The motor drive in each of a robot's two shoulder joints loses 13 W in power transistors that cover about 20 x 30 mm of its circuit board. This part leads that heat to the joint's metal cap, whose flat underside lies 34.1 mm above the board's top; the rise between the two should stay under 20 K. A soft, insulating gap pad (6 W/mK, 4 mm thick, to be squeezed to 3.6 mm) lies on the transistors. The part stays with the cap when that is lifted, and the cap can be given a low rim to suit its outline. Other than its own weight in a moving arm it bears no load. Yearly number: 3,000.

The transistors stand about 1 mm high on the board, in flat surface-mount packages. The distance left above the pad is 34.1 − 1 − 3.6 = 29.5 mm, and the heat should cross it by the full area of the transistors. The program draws a plain block of 20 x 30 x 29.5 mm.

Counted from the bare board, the block would be 30.5 mm long. It would squeeze the pad on the transistors to about 2.6 mm instead of 3.6, and press harder on the board than it should.

The pad gives 3.6 mm / (6 W/mK × 600 mm²) = 1.0 K/W. Aluminium 6061 at about 167 W/mK adds 29.5 mm / (167 × 600 mm²) = 0.3 K/W. Together, 13 W raise the transistors by 17 K over the cap, which leaves 3 K for the glue line. Plain epoxy, 0.1 mm thick at 0.2 W/mK, would add 0.8 K/W or 11 K, and miss the 20 K. So the glue must be a heat-conducting one of at least 1 W/mK, no thicker than 0.1 mm: it adds 0.17 K/W or 2 K, and makes 19 K in all. The pad dominates, so a better metal would gain little.

I saw the block from 20 x 30 mm flat bar; only its length is cut, and tumbling takes off the burrs. The pad absorbs errors in length. With no holes or steps, it is bonded to the cap by either sawn end.

CAD program (FreeCAD, mm):

```python
"""Shoulder heat block. z = 0 is its end on the gap pad, not the board's top; the cap is toward +z."""

import FreeCAD as App
import Part
from FreeCAD import Vector

SHOULDER_OFFSET = 197


class LargeKit:
    """Shaft end, brake, encoders, wire tube and board of the shoulder and elbow modules; heights are above the motor's rear plate"""
    standoff_l = 23


class Shoulder:
    """J1 and J2."""
    kit = LargeKit
    lift = 0
    port_x, top_z, band_w = 94, 92, 10
    out = SHOULDER_OFFSET - port_x
    cap_wall = 3
    sunk, proud = 9.5, 2
    inner_h = 18.5
    spline_w, cup_l = 14, 23.8
    case_l = 59.5
    plate_t = 10


BOARD_T = 1.6
HEAT_BLOCK = (20, 30)
PAD_GAP = 3.6
TRANSISTOR_H = 1  # the pad lies on the transistors, not on the bare board


def z_nose(m): return m.sunk + m.band_w


def z_bearing(m): return z_nose(m) - m.proud


def z_inner(m): return z_bearing(m) - 0.5


def z_cup(m): return z_inner(m) + m.inner_h


def z_spline(m): return z_cup(m) + m.cup_l


def z_web(m): return z_spline(m) + m.spline_w


def z_plate(m): return z_web(m) + m.case_l


def z_deck(m): return z_plate(m) + m.plate_t


def z_board(m): return z_deck(m) + board_height(m)


def z_origin(m): return m.sunk + m.out


def board_height(m): return m.kit.standoff_l + m.lift


def block_length(m):
    return z_origin(m) + m.top_z - m.cap_wall - z_board(m) - BOARD_T - TRANSISTOR_H - PAD_GAP


length = block_length(Shoulder)

width, depth = HEAT_BLOCK
result = Part.makeBox(width, depth, length, Vector(-width / 2, -depth / 2, 0))
Part.show(result)
```
